- Purpose: a see-through cover over the position indicator on top of a valve's switch box. Open or closed must be readable from two opposite sides, along x.
- Datum: the indicator's vertical axis, where it meets the lid's flat top.
- Lid: the flat is 58 mm across and slopes away outside that. Four 10 mm bosses, level with the flat, have blind M4 threads on a 45 × 45 mm square.
- Indicator: turns 90° inside a half ball of 21 mm radius.
- Shroud: a loose black half ball standing on the lid, 22.9 mm outside radius and 1.2 mm thick. Its two windows reach 40° to either side of x, from 5.4 mm off the axis down to the rim, and widen upward by 1° a side. The cover must centre it and stop it turning, without touching the indicator.
- Environment: dust and water jets to IP65, and knocks in plant rooms.
- Quantity: 3,000 a year.

The cover has to be clear, survive knocks and locate the shroud, so I mould it in polycarbonate. The recess, seal groove and screw holes then come straight from the tool.

The outside is a half ball of 25 mm radius. Inside, a 23 mm radius leaves 0.1 mm round the shroud and a 2 mm wall. At the two windows the wall is 2.7 mm thick. These raised areas reach 0.6 mm into the shroud's openings and stop it turning, yet stay 1.3 mm clear of the indicator. Their sides follow the 1° lean of the windows, which also lets the core draw out downward.

A groove 1.15 mm deep under the flange squeezes a 1.5 mm O-ring by 0.35 mm, or 23%. The screws lie outside this ring, so their holes need no seals.

The flange is 57 mm across, to stay on the lid's flat, and 3.5 mm thick, which leaves 2.35 mm above the groove. The screws stand 31.8 mm from the axis, beyond the round flange, so four ears reach out to the bosses.

CAD program (CadQuery, mm):

```python
"""Dome."""

from math import asin, atan2, cos, degrees, hypot, radians, sin, tan
import cadquery as cq

LID_TOP_D = 58
DOME_R, DOME_WALL, DOME_FLANGE, DOME_SCREWS, WINDOW = 25, 2, 3.5, 45, 40


def polar(r, angle):
    return r * cos(radians(angle)), r * sin(radians(angle))


def half_ball(r):
    return cq.Workplane("XY").sphere(r, angle1=0, angle2=90)


def windows(angle, gap=0):
    """Two sectors about the x axis."""
    # drawn at the top, where they are widest, and narrowing downwards by 1 degree
    sector = (
        cq.Workplane("XY", origin=(0, 0, DOME_R))
        .polyline([polar(7, -angle), polar(2 * DOME_R, -angle), polar(2 * DOME_R, angle), polar(7, angle)])
        .close()
        .offset2D(DOME_R * tan(radians(1)), "intersection")
        .extrude(-DOME_R, taper=1)
        .translate((gap, 0, 0))
    )
    return sector.union(sector.rotate((0, 0, 0), (0, 0, 1), 180))


def make_ring(bore, outside, length):
    return cq.Workplane("XY").circle(outside / 2).circle(bore / 2).extrude(length)


def flange_outline(r, reach, ear_r):
    """A disc with four round-ended ears on the diagonals, as one closed wire."""
    root = degrees(asin(ear_r / r))  # half the angle an ear takes up on the disc
    end = degrees(atan2(ear_r, reach))
    side = hypot(reach, ear_r)
    outline = cq.Workplane("XY").moveTo(*polar(r, 45 - root))
    for angle in (45, 135, 225, 315):
        outline = (
            outline.lineTo(*polar(side, angle - end))
            .threePointArc(polar(reach + ear_r, angle), polar(side, angle + end))
            .lineTo(*polar(r, angle + root))
            .threePointArc(polar(r, angle + 45), polar(r, angle + 90 - root))
        )
    return outline.close()


r = DOME_R - DOME_WALL
# the shroud lies keyed in a recess
room = half_ball(r).cut(windows(WINDOW, 0.2)).union(half_ball(r - 0.7))

screw_holes = (
    cq.Workplane("XY")
    .rarray(DOME_SCREWS, DOME_SCREWS, 2, 2)
    .eachpoint(cq.Solid.makeCone(2.3, 2.2, DOME_FLANGE))
)
dome = (
    flange_outline(LID_TOP_D / 2 - 0.5, hypot(DOME_SCREWS, DOME_SCREWS) / 2, 10.5 / 2)
    .extrude(DOME_FLANGE, taper=2)
    .union(half_ball(DOME_R))
    .cut(room)
    .cut(make_ring(48.6, 52.8, 1.15))  # O-ring groove
    .cut(screw_holes)
)

result = dome
```
